- In an automatic fire nozzle, this part stands in front of the outlet and turns the stream outward. A spring pulls it back; more flow pushes it forward.
- Datum: the outlet's front edge, a 48 mm bore with a land 1.5 mm wide round it.
- Its rear face stands at 2 when nearly shut and at 10 when fully open.
- It is carried by a 13 mm stem that ends in an M10×1 thread, 14 mm long including a 2 mm relief. A 16 mm stop tube bears on its rear face.
- Room: a cup 70 mm across at the outlet, widening forward.
- Spring pull: 1260 to 1600 N. The pull and the opening pressure must match over the whole stroke: 6.9 bar when it starts to lift, 7.3 bar at 1850 L/min when fully open.
- It is screwed on from the front, and compound locks and seals the thread. Gritty water; 200 a year.

The rear face does the work, and I keep it flat. Nearly shut, the water's pressure does the pushing: 1260 N over the 48 mm bore is 0.7 MPa, so it starts to lift near 7 bar. Fully open, pressure alone would need 8.8 bar for 1600 N, but turning the stream outward adds to the push. 1850 L/min runs through the bore, round the 16 mm tube, at 19 m/s; that adds 0.18 MPa on 1610 mm², about 300 N, to the 1320 N from 7.3 bar. The sum is 1620 N against the spring's 1600 N, so pull and pressure match at both ends of the stroke.

At 64 mm across it overlaps the land by 6.5 mm all round, which turns the stream fully outward, and leaves 3 mm to the cup.

It is 14 mm thick at the middle for the M10×1 thread. With 12 mm engaged, 1600 N gives about 8 MPa of shear in the thread. From a 5 mm rim the front cones down to a 32 mm hub. Two 4 mm holes, 24 mm apart and 5 mm deep, take a pin spanner from the front.

The part is turned from 6061 bar, and hard anodising protects it from grit. The thread is masked: a 0.05 mm coat would take 0.1 mm off its pitch diameter and could jam the stem.

The part in FreeCAD (millimetres):

```python
"""Baffle. Z = 0 is its rear face, which stands 2 to 10 mm in front of the outlet's edge; Z points forward."""

import FreeCAD as App
import Part
from FreeCAD import Vector

STEM_THREAD = 10
BAFFLE_D = 64
BAFFLE_L = 14
UP, DOWN = Vector(0, 0, 1), Vector(0, 0, -1)

BAFFLE_HOLE = Part.makeCylinder(STEM_THREAD / 2, BAFFLE_L + 2, Vector(0, 0, -1), UP)
BAFFLE_SPANNER_HOLES = [Part.makeCylinder(4 / 2, 5 + 1, Vector(side * 12, 0, BAFFLE_L + 1), DOWN) for side in (-1, 1)]

outline = Part.makePolygon([
    Vector(0, 0, 0),
    Vector(BAFFLE_D / 2, 0, 0),
    Vector(BAFFLE_D / 2, 0, 5),
    Vector(16, 0, BAFFLE_L),
    Vector(0, 0, BAFFLE_L),
    Vector(0, 0, 0),
])
baffle = Part.Face(outline).revolve(Vector(0, 0, 0), UP, 360)
baffle = baffle.cut([BAFFLE_HOLE, *BAFFLE_SPANNER_HOLES])

result = baffle
Part.show(result)
```
